On a 25 mm ball screw, a lock nut draws two 15 x 35 x 11 mm bearings towards the screw's shoulder. One of these parts goes on each side of the pair, on the 15 mm journal, and passes the clamping force on.

- Only the inner rings may be touched; their faces are about 21 mm across. The shoulder and the lock nut are both 25 mm across.
- On the nut's side the housing has a 5 mm wall behind the bearings, with a 29 mm hole. The nut must turn freely beyond it, within reach of a spanner.
- The bearings must stay square to the screw.
- Peak thrust is 3,840 N; a runaway into the end stop gives an estimated 19 kN.
- Volume: 400 a year, two for each machine.

Both the shoulder and the nut are wider than the inner ring, so either would rub the bearing's seal. A sleeve 20 mm across touches the ring alone, and has 4.5 mm of air around it in the housing's hole.

At 6 mm long it stands 1 mm past the 5 mm wall, which keeps the nut off the housing and its slots in reach. The same length serves on the shoulder side, so one part does both jobs.

It is turned from C45 and blackened. Both end faces are ground, because any error between them would tilt the bearings when the nut is tightened. The bore is 15.04 mm, an easy slide on the journal.

The ring's area is π/4 × (20² − 15.04²) ≈ 136 mm², so the estimated 19 kN gives about 140 MPa.

The part in build123d (millimetres):

```python
"""Large spacer."""

from types import SimpleNamespace as Sizes
from build123d import *

SCREW_25 = Sizes(d=25, nut=40, flange=62, flats=48, flange_t=12, circle=51, nut_screw=(6, 25), kg_per_m=3.5,
                 fixed=(15, 35, 11), fixed_name="7202", floating=(15, 32, 9), floating_name="6002", clip_groove=14.3, collar=19,
                 spacer=(20, 6), lock_nut=(25, 8), stub=12, coupling=(40, 55), engaged=21,
                 nose=28, window_cutter=16, retainer_t=4, retainer_bore=29, retainer_circle=45, retainer_screw=(4, 12))
SPACER_PLAY = 0.04
s = SCREW_25

with BuildPart() as part:
    with BuildSketch():
        Circle(s.spacer[0] / 2)
        Circle((s.fixed[0] + SPACER_PLAY) / 2, mode=Mode.SUBTRACT)
    extrude(amount=s.spacer[1])

result = part.part
```
